The root of each gripper finger turns on a 4.97 mm ground pin between two lugs, and each lug needs a bearing. The lugs are 2.5 mm thick, bored 6.5 mm, with their inner faces 26 mm apart; the finger's link between them is 25 mm wide and must be kept from rubbing on them or wandering sideways. Outside, a retaining clip lies 0.1 mm off each lug. A bearing carries up to 300 N while the pin swings through 50°, a million times, dry and indoors; 2,400 are needed a year.

Besides the radial load, this bearing must locate the link sideways. There is 0.5 mm between link and lug on each side, so I give the bush a flange 0.4 mm thick and 8 mm in diameter on the inner face. The link then has 0.1 mm of play on each side and runs against bronze, not against the lug.

The body is 2.5 mm long, flush with the lug's outer face, so it stays clear of the clip. With the flange, the bore is 2.9 mm long: 300/(5 × 2.9) = 21 MPa, which phosphor bronze carries at a slow swing if it is greased. Run dry, it misses the million swings: solid bronze holds no oil of its own and wears fast without grease. So the bore and the face of the flange must be greased at assembly, and again in service with the pin drawn, as so short a bore can't be counted on to hold its grease for a million swings.

It is turned complete from bar. The outside is 6.53 mm for a press fit in 6.5 mm, with a 0.3 mm chamfer to start it. It goes in from between the lugs, so side thrust pushes the flange against its seat.

The part in CadQuery (millimetres):

```python
"""Lug bush."""

import cadquery as cq

LEAD_IN = 0.3
PIN_D = 5
PRESS = 0.03
BUSH_D = 6.5
BUSH_FLANGE_D = 8
BUSH_FLANGE_T = 0.4
POST_T = 2.5

length = POST_T
inside = PIN_D / 2
outside = (BUSH_D + PRESS) / 2
flange = BUSH_FLANGE_D / 2

result = (
    cq.Workplane("XZ")
    .polyline([
        (inside, -BUSH_FLANGE_T),
        (flange, -BUSH_FLANGE_T),
        (flange, 0),
        (outside, 0),
        (outside, length - LEAD_IN),
        (outside - LEAD_IN, length),
        (inside, length),
    ])
    .close()
    .revolve(360, (0, 0, 0), (0, 1, 0))
)
```
